- Joins a camera gimbal's roll joint to the arm that it hangs from, and covers the joint's electronics.
- Datum: the ball's centre; x forward along the view, z up.
- Joint: on the x axis, 60 mm across, end face at x -90. Three M2.5 screws on radius 27.5, one at the bottom, the others 30° above level. Its board and plugs, within 36 mm across, reach x -81.3.
- Arm: a channel 20 mm wide inside, lower edge at z 30.5, with M2.5 screws through both walls at x -98.5 and -85, z 35.5.
- A cable whose plug needs a 6 mm hole comes down the channel at x -82.5.
- The ball turns in front: stay behind x -76.
- Landing: 190 N down and 12 N m of pitching moment. 200 a year.

The piece is a shallow cup with a lug on top, milled from 6061 so that the joint's seat and the lug stay square.

The cup runs from x -90 to -77.5, 2 mm short of a ball of 75.5 mm radius. Its wall is 1.5 mm and its front 1.2 mm, which leaves 2.6 mm over the plugs. Three columns in it take long screws that clamp the carrier to the joint.

The lug is 19.9 mm wide, a close fit in the channel, and 26 mm long so that it holds both pairs of screws. Over their 13.5 mm pitch the pitching moment gives 12 / 0.0135 / 2 = 440 N a screw, plus about 50 N of direct load. Each therefore has 5 mm of thread. Printed nylon would hold such short threads poorly.

A 6 mm hole runs down through the lug into the cup and leads the cable to the board. Inner corners have a 3.1 mm radius for the cutter.

CAD program (CadQuery, mm):

```python
"""Roll carrier. Closes the roll joint toward the ball; its lug goes up into the pan arm."""

import math
import cadquery as cq

JOINT_D = 60
JOINT_LEN = 21
JOINT_SCREW_R = 27.5
CAP_T = 2
CAP_SCREW_ANGLES = (30, 150, 270)
HARNESS_HOLE = 6
PAN_ARM_W = 24
PAN_ARM_WALL = 2
PAN_ARM_FOOT = 30.5
LUG_X, LUG_TOP, LUG_SCREWS_X, LUG_SCREW_Z = (-103.5, -78), 41, (-98.5, -85), 35.5
ROLL_X, CARRIER_FRONT, CARRIER_WAY_X = -113, -77.5, -82.5
PITCH = 0.45  # M2.5
POCKET_R = 3.1
POST_R = 2.5


def polar(r, angle):
    a = math.radians(angle)
    return r * math.cos(a), r * math.sin(a)


CAP_TOP = JOINT_LEN + CAP_T
ROLL = cq.Plane.named("YZ", origin=(ROLL_X, 0, 0))  # the roll joint's place
CARRIER_LEN = CARRIER_FRONT - ROLL_X
LUG_W = PAN_ARM_W - 2 * PAN_ARM_WALL - 0.1

# disc and lug
carrier = cq.Workplane(ROLL).workplane(offset=CAP_TOP).circle(JOINT_D / 2).extrude(CARRIER_LEN - CAP_TOP)
lug = cq.Workplane("XY", origin=(ROLL_X + CAP_TOP, 0, LUG_TOP - 14)).box(
    CARRIER_LEN - CAP_TOP, LUG_W, 14, centered=(False, True, False)
)
carrier = (
    carrier.union(lug)
    .edges("|X")
    .edges(cq.selectors.BoxSelector((ROLL_X, -LUG_W / 2 - 0.01, 27), (0, LUG_W / 2 + 0.01, JOINT_D / 2)))
    .fillet(3.1)
)
lug_top = cq.Workplane("XY", origin=(LUG_X[0], 0, PAN_ARM_FOOT)).box(
    CARRIER_FRONT - LUG_X[0], LUG_W, LUG_TOP - PAN_ARM_FOOT, centered=(False, True, False)
)
carrier = carrier.union(lug_top)

# pocket around the screw posts: the path of the corner radius' centre, offset outward
path_r = JOINT_D / 2 - 1.5 - POCKET_R
post_path_r = POST_R + POCKET_R
half = math.degrees(
    math.acos((path_r**2 + JOINT_SCREW_R**2 - post_path_r**2) / (2 * path_r * JOINT_SCREW_R))
)
pocket = cq.Workplane(ROLL).workplane(offset=CAP_TOP).moveTo(*polar(path_r, CAP_SCREW_ANGLES[0] - 120 + half))
for angle in CAP_SCREW_ANGLES:
    pocket = pocket.threePointArc(polar(path_r, angle - 60), polar(path_r, angle - half)).threePointArc(
        polar(JOINT_SCREW_R - post_path_r, angle), polar(path_r, angle + half)
    )
pocket = pocket.close().offset2D(POCKET_R).extrude(CARRIER_LEN - 1.2 - CAP_TOP)
carrier = carrier.cut(pocket)

# joint screws
carrier = carrier.cut(
    cq.Workplane(ROLL)
    .workplane(offset=CAP_TOP)
    .pushPoints([polar(JOINT_SCREW_R, a) for a in CAP_SCREW_ANGLES])
    .circle(2.9 / 2)
    .extrude(CARRIER_LEN - CAP_TOP)
)

# tapped holes across the lug
for side in (-1, 1):
    for d, depth in ((2.5, 5), (2.5 - PITCH, 6.3)):
        carrier = carrier.cut(
            cq.Workplane("XZ", origin=(0, side * LUG_W / 2, LUG_SCREW_Z))
            .pushPoints([(x, 0) for x in LUG_SCREWS_X])
            .circle(d / 2)
            .extrude(side * depth)
        )

# harness way
carrier = carrier.cut(
    cq.Workplane("XY", origin=(CARRIER_WAY_X, 0, 24)).circle(HARNESS_HOLE / 2).extrude(LUG_TOP - 24)
)

result = carrier
```
